Four feet carry a chest of drawers, each an L of two upright boards. I need the block inside the L that ties the boards to each other and to the case.

Take the inner corner of the L as datum and measure depths down from the case's underside. Each board has a groove in its inner face, 8.2 mm deep, between depths 14 and 22.2. It keeps its full width up to 60 mm from the corner. The boards' free ends slope; at depth 22 they end 70 mm from the corner, and the block must stay hidden behind them. The case bottom above is 18 mm plywood, and nothing may come through it.

When someone drags the loaded chest, a foot sees about 350 N sideways at the floor, 70 mm below the case. 8,000 a year, indoors.

Sideways drag tries to fold the L and pull it off the case, so the block needs long glue lines and a firm hold upward. An 8 mm tongue along both outer edges fills the boards' grooves for 60 mm each way. It has 0.2 mm of play in depth and height for glue.

Plywood suits this. It has no weak grain direction for the tongue to split along, and the block is out of sight.

The block is 22 mm thick, so its top meets the case while the tongue lies at its lower edge. Two 4 × 35 screws go up through it and reach 13 mm into the 18 mm bottom. They are countersunk from below, at 40 and 13 mm from the two boards and the reverse. The corner away from the boards is cut off diagonally between two 12 mm tips, which leaves wood round both screws. Sanded plywood sold as 22 mm may measure 20.9 to 22.9 mm (EN 315), more than the tongue's play can take up, so the blanks are first sanded to 22 mm from 24 mm sheet. Outline and tongue are routed, and the holes drilled in a jig.

The model, in CadQuery:

```python
"""Corner block. The origin is the L's inner corner at the block's underside, 22 mm below the case; z points up."""

import cadquery as cq

FOOT_SCREW_D, FOOT_SCREW_CLEAR = 4, 4.5
BLOCK_LEG, BLOCK_TIP, BLOCK_T, TONGUE = 60, 12, 22, 8  # corner block, tongued into both boards
BLOCK_HOLES = [(40, 13), (13, 40)]


def layer(reach, height):
    return (
        cq.Workplane("XY")
        .polyline([(-reach, -reach), (BLOCK_LEG, -reach), (BLOCK_LEG, BLOCK_TIP),
                   (BLOCK_TIP, BLOCK_LEG), (-reach, BLOCK_LEG)])
        .close()
        .extrude(height)
    )


block = layer(TONGUE, TONGUE).union(layer(0, BLOCK_T))

# countersunk from below; local y runs along -Y on the underside
block = (
    block.faces("<Z")
    .workplane(origin=(0, 0, 0))
    .pushPoints([(x, -y) for x, y in BLOCK_HOLES])
    .cskHole(FOOT_SCREW_CLEAR, 2 * FOOT_SCREW_D, 90)
)

result = block
```
